- Passes a push rod's movement on to both blades of a tail rotor. It turns with the rotor, at up to 4,550 rpm; the rod doesn't turn.
- Datum: the rod's axis.
- Bearing between them: 2 x 5 x 2.5 mm. The rod holds its inner ring between two collars, each with a 3 mm neck 1.3 mm long and a 6 mm body.
- Two link pivots, on opposite sides: each is 9 mm from the axis, and its bush seats on a face 10.5 mm to the side, square to that offset and clockwise from it, seen with the hub behind the spider. A 2 mm thread-forming screw enters it by 4.4 mm.
- Toward the rotor's hub, stay within 5 mm of the links' plane.
- Load: up to 93 N along the rod with the servo stalled, shared by the links. The blades mostly pull the spider toward the hub.
- One a year.

The piece spins fast, holds a tiny bearing and must grip forming screws. Acetal is light and does both. I mill it from the recessed side, so the bearing's seat is cut together with the outline; the arms are drilled in a jig.

The blades' usual pull is toward the hub, so the lip that carries it is on the outer side. It is 1.1 mm thick with a 4 mm hole, and shears over π × 4.95 × 1.1 = 17 mm²: 5.4 MPa at 93 N. The collar's 1.3 mm neck passes it with 0.2 mm to spare. When the pull reverses, only the press fit of 0.05 mm keeps the bearing from slipping, which has to be tested at 93 N. If it slips by 0.2 mm, the turning lip meets the outer collar's 6 mm body, which stands still, and rubs on it.

On the hub side a recess 7.5 mm wide and 2 mm deep turns freely round the other collar. The body is 5.6 mm thick, so it reaches 2.8 mm toward the hub.

Each arm is 4.5 mm thick along its screw, enough for the whole thread.

The model, in CadQuery:

```python
"""Spider. Links to both grips; the blades, which want to lie flat, keep its lip against its ball bearing."""

import math
import cadquery as cq

FORMED_PILOT_D = 1.6
SPIDER_BEARING = (2, 3, 5, 2.5)
ARM_W = 5.6
TAIL_HORN_L = 9
TAIL_HORN_R = (6, 10.5)
SPIDER_HUB_D, SPIDER_RECESS, SPIDER_LIP_D = 11, (7.5, 2), 4
BORED_PRESS = 0.05
BOTH = (1, -1)


def boss(d, z, length):
    return cq.Workplane("XY", origin=(0, 0, z)).circle(d / 2).extrude(length)


def on_hub_corner(edge):
    c = edge.Center()
    return abs(math.hypot(c.x, c.y) - SPIDER_HUB_D / 2) < 0.01 and c.x * c.y > 0.01


SPIDER_SEAT_Z = SPIDER_RECESS[1] - ARM_W / 2

inner, outer = TAIL_HORN_R
half = [(3.5, 0), (outer, TAIL_HORN_L - ARM_W / 2), (outer, TAIL_HORN_L + ARM_W / 2), (inner, TAIL_HORN_L + ARM_W / 2), (inner, TAIL_HORN_L), (0, 3.5)]
part = (
    cq.Workplane("XY", origin=(0, 0, -ARM_W / 2))
    .polyline([(s * x, s * y) for s in BOTH for x, y in half])
    .close()
    .extrude(ARM_W)
    .union(boss(SPIDER_HUB_D, -ARM_W / 2, ARM_W))
    .edges("|Z")
    .filter(on_hub_corner)
    .fillet(1.5)
    .cut(boss(SPIDER_RECESS[0], -ARM_W / 2, SPIDER_RECESS[1]))
    .cut(boss(SPIDER_BEARING[2] - BORED_PRESS, SPIDER_SEAT_Z, SPIDER_BEARING[3]))
    .cut(boss(SPIDER_LIP_D, SPIDER_SEAT_Z, ARM_W))
)
for s in BOTH:
    pilot = (
        cq.Workplane("YZ", origin=(s * outer, s * TAIL_HORN_L, 0))
        .circle(FORMED_PILOT_D / 2)
        .extrude(-s * (outer - inner + 1))
    )
    part = part.cut(pilot)

result = part
```
